Back half of a robot's body shell, 37 a year, with little money for tooling. Datum: its lower edge and the robot's middle plane.

It meets the front half along a flat side seam, 1 mm open. There the body is 598 mm wide at the bottom and 548 at the top, 445 mm up. The back lies 224 mm behind the seam below and 196 above, with softly rounded corners.

Holding points inside: x = ±177, at heights 51 and 429. Turning shoulder flanges, 50 mm across, come out through the seam at height 361. On the back go a stop button at 384 on the middle, a reset button 70 mm to the robot's right (both for 22 mm holes), a service cover 270 × 190 centred at 239 with screws at ±122 and ±65, and two loudspeakers at x = ±100, height 71. Visitors may lean on it with 50 N.

A shell of 600 × 445 mm at 37 a year, with little for tooling, points to vacuum forming. One simple mould and a router program do it in ABS, which is then painted. The wall is to be 3 mm after forming. Over a mould some 210 mm deep the sheet stretches to about 2.5 times its area, so it must start 8 mm thick.

The mould is drawn off to the rear, so the sides taper by 3° from the seam. The upright corners have a radius of 85 mm, which keeps the sheet from thinning too far there and stiffens the back. The lower edge rolls in slightly.

All openings are cut after forming. Each shoulder gets half of a 58 mm hole, 4 mm clear of its flange. The service opening is 220 × 160 mm, so the cover laps it by 25 mm at the sides and 15 above and below, and the cover's screws pass through solid wall. Each loudspeaker gets three slots of 70 × 8 mm. The buttons get 22.5 mm holes, and four 4.5 mm holes meet the holding points. How far the back gives under 50 N is to be tested.

The part in CadQuery (millimetres):

```python
"""Torso rear. Heights count from the ground, so its lower edge is at z = 651; x runs to the robot's left, and y to the rear from the middle of the seam."""

import math
import cadquery as cq

FORM_DRAFT = 3.0
SEAM = 1.0
TORSO_WALL = 3.0
TORSO_Z, TORSO_TOP, TORSO_CORNER, TORSO_EDGE = 651, 1096, 85, 26
TORSO_FOOT, TORSO_NECK = (299, 224), (274, 196)  # half width, half depth
SHOULDER_Z = 1012
CLEAR = {3: 3.4, 4: 4.5, 5: 5.5, 6: 6.6, 8: 9.0}

HOUSING_FOOT = 78
FLANGE_D = 50
FLOOR_Z = 686
FLOOR_T = 6
FLOOR_TOP = FLOOR_Z + FLOOR_T
ROOF_Z = SHOULDER_Z + HOUSING_FOOT
SPEAKER_X = 100
LUG = (18, 32, 20)
LUG_X = 177
HATCH_Z = 890
HATCH_OPENING = (220, 160, 10)
HATCH_BOLTS = [(x, y) for x in (122, -122) for y in (65, -65)]
STOP_Z = 1035
STOP_D = 22.5
RESET_X = 70


def box_corners(z, half_w, half_d):
    """The outline of the torso: a flat front and back, and sides with draft from the middle seam."""
    w = half_w - half_d * math.tan(math.radians(FORM_DRAFT))
    return [(half_w, 0, z), (w, half_d, z), (-w, half_d, z), (-half_w, 0, z), (-w, -half_d, z), (w, -half_d, z)]


def torso_half(z):
    """Half width and half depth of the torso at height z."""
    return [a + (b - a) * (z - TORSO_Z) / (TORSO_TOP - TORSO_Z) for a, b in zip(TORSO_FOOT, TORSO_NECK)]


def torso_body(wall=0):
    foot, neck = [
        box_corners(z, *(half - wall for half in torso_half(z)))
        for z in (TORSO_Z - TORSO_EDGE / 2 + wall, TORSO_TOP + 15 + wall)
    ]
    sides = [[foot[k - 1], foot[k], neck[k], neck[k - 1]] for k in range(6)]
    faces = [
        cq.Face.makeFromWires(cq.Wire.makePolygon([cq.Vector(*p) for p in corners], close=True))
        for corners in (foot[::-1], *sides, neck)
    ]
    body = cq.Workplane(obj=cq.Solid.makeSolid(cq.Shell.makeShell(faces)))
    return (
        body.edges("not #Z")
        .filter(lambda e: abs(e.Center().y) > 1)
        .fillet(TORSO_CORNER - wall)
        .faces("<Z")
        .edges()
        .fillet(TORSO_EDGE - wall)
    )


TORSO_LEAN = (TORSO_FOOT[1] - TORSO_NECK[1]) / (TORSO_TOP - TORSO_Z)
OUTSIDE = 6
CUT_DEPTH = 14


def torso_back(z):
    """A workplane just outside the flat back at height z: x across, y up the face, z out of it."""
    plane = cq.Plane(origin=(0, torso_half(z)[1], z), xDir=(-1, 0, 0), normal=(0, 1, TORSO_LEAN))
    return cq.Workplane(plane).workplane(offset=OUTSIDE)


def back_holes(d, z, spots):
    return torso_back(z).pushPoints(spots).circle(d / 2).extrude(-CUT_DEPTH)


FAR = 700
SHOULDER_HOLE = FLANGE_D + 8
LUG_HEIGHTS = (FLOOR_TOP + LUG[2] / 2, ROOF_Z - LUG[2] / 2)

rear_half = (
    cq.Workplane("XY")
    .box(2 * FAR, FAR - SEAM / 2, TORSO_TOP - TORSO_Z, centered=(True, False, False))
    .translate((0, SEAM / 2, TORSO_Z))
)
torso = torso_body().cut(torso_body(TORSO_WALL), clean=False).intersect(rear_half)
torso = torso.cut(
    cq.Workplane("YZ", origin=(0, 0, SHOULDER_Z)).circle(SHOULDER_HOLE / 2).extrude(FAR, both=True)
)

# Hatch and loudspeaker slots
width, height, corner = HATCH_OPENING
hatch = cq.Sketch().rect(width, height).vertices().fillet(corner)
torso = torso.cut(torso_back(HATCH_Z).placeSketch(hatch).extrude(-CUT_DEPTH))
torso = torso.cut(
    torso_back(FLOOR_TOP + 30)
    .pushPoints([(x, y) for x in (SPEAKER_X, -SPEAKER_X) for y in (-15, 0, 15)])
    .slot2D(70, 8)
    .extrude(-CUT_DEPTH)
)

# Stop and reset
torso = torso.cut(back_holes(STOP_D, STOP_Z, [(0, 0), (RESET_X, 0)]))

# Where screws go through the torso's back into the lugs.
for z in LUG_HEIGHTS:
    torso = torso.cut(back_holes(CLEAR[4], z, [(LUG_X, 0), (-LUG_X, 0)]))
torso = torso.cut(back_holes(CLEAR[4], HATCH_Z, HATCH_BOLTS))

result = torso
```
